- Drives a steel track chain of 101.6 mm pitch.
- The chain's bushes are 30 mm across, with 36 mm clear between the links. The chain wraps about five links.
- Torque: 5,350 N m rated, which must give 26 kN of pull; 6,000 N m at most.
- Mounted on a hub with a 252 mm spigot, against a flange 298 mm across and 20 mm thick, tapped for twelve M12 screws on 274 mm. The flange's face is 12.5 mm from the chain's middle plane.
- Mud and grit get between teeth and bushes.
- It is a wear part, changed without opening the drive.
- 100 a year.

The pull fixes the size: 5,350 N m / 26 kN allows a pitch radius of about 206 mm. With 25 teeth, of which the chain uses every second one, it comes to 204 mm. As the number is odd, the bushes take the other teeth on the next turn, and wear is spread over all of them.

I use 42CrMo4, cut over size by laser and then milled, with the teeth induction hardened against grit. Each seat has a radius of 15.3 mm for the 15 mm bush, between straight flanks at 24 degrees that let it lift out.

At 25 mm thick, the sprocket has 5.5 mm of room to the links on each side. A tooth is about 18 mm wide at the pitch line, so even 29 kN on a single tooth shears it at only 64 MPa.

The bore is ground to fit the spigot. A recess 4 mm deep leaves 21 mm under the screw heads, so M12 × 40 screws reach 19 mm into the flange.

CAD program (CadQuery, mm):

```python
"""Sprocket."""

import math
import cadquery as cq

PITCH = 101.6
CHAIN_BUSH_D = 30
SPROCKET_TEETH, SPROCKET_T, SPROCKET_TIP_D, SPROCKET_PLAY, FLANK_ANGLE = 25, 25, 428, 0.3, 24
SPROCKET_RECESS_D, SPROCKET_RECESS, SPROCKET_PCD, CIRCLE_BOLTS = 330, 4, 274, 12
SPROCKET_STEP = 720 / SPROCKET_TEETH
SPROCKET_R = PITCH / 2 / math.sin(math.radians(SPROCKET_STEP / 2))
HUB_D = 252
METRIC = {8: (1.25, 9, 13, 5.3, 6.8, 13, 6), 10: (1.5, 11, 16, 6.4, 8.4, 16, 8), 12: (1.75, 13.5, 18, 7.5, 10.8, 18, 10),
          14: (2, 15.5, 21, 8.8, 12.8, 21, 12), 20: (2.5, 22, 30, 12.5, 18, 30, 17), 24: (3, 26, 36, 15, 21.5, 36, 19)}


def polar(r, angle, centre=(0, 0)):
    return centre[0] + r * math.cos(math.radians(angle)), centre[1] + r * math.sin(math.radians(angle))


def turned(point, angle):
    return polar(math.hypot(*point), math.degrees(math.atan2(point[1], point[0])) + angle)


def circle_of(pcd, count, start=0):
    return [polar(pcd / 2, start + 360 * k / count) for k in range(count)]


SPROCKET_BOLT_SPOTS = circle_of(SPROCKET_PCD, CIRCLE_BOLTS, 180 / CIRCLE_BOLTS)


def sprocket_outline():
    """A round seat for each bush, the first on the x axis, between straight flanks."""
    seat = CHAIN_BUSH_D / 2 + SPROCKET_PLAY
    foot = polar(seat, 90 + FLANK_ANGLE, (SPROCKET_R, 0))
    along = foot[0] * math.cos(math.radians(FLANK_ANGLE)) + foot[1] * math.sin(math.radians(FLANK_ANGLE))
    top = polar(math.sqrt(along ** 2 + SPROCKET_TIP_D ** 2 / 4 - math.hypot(*foot) ** 2) - along, FLANK_ANGLE, foot)
    step = 360 / SPROCKET_TEETH
    low_foot, low_top = (foot[0], -foot[1]), (top[0], -top[1])
    outline = cq.Workplane("XY").moveTo(*low_top)
    for k in range(SPROCKET_TEETH):
        angle = k * step
        outline = (
            outline.lineTo(*turned(low_foot, angle))
            .threePointArc(turned((SPROCKET_R - seat, 0), angle), turned(foot, angle))
            .lineTo(*turned(top, angle))
            .threePointArc(polar(SPROCKET_TIP_D / 2, angle + step / 2), turned(low_top, angle + step))
        )
    return outline.close()


recess = (
    cq.Workplane("XY", origin=(0, 0, -SPROCKET_T / 2))
    .circle(SPROCKET_RECESS_D / 2)
    .extrude(SPROCKET_RECESS)
)

sprocket = (
    sprocket_outline()
    .extrude(SPROCKET_T / 2, both=True)
    .faces(">Z")
    .workplane(origin=(0, 0, 0))
    .hole(HUB_D)
    .pushPoints(SPROCKET_BOLT_SPOTS)
    .hole(METRIC[12][1])
    .cut(recess)
)

result = sprocket
```
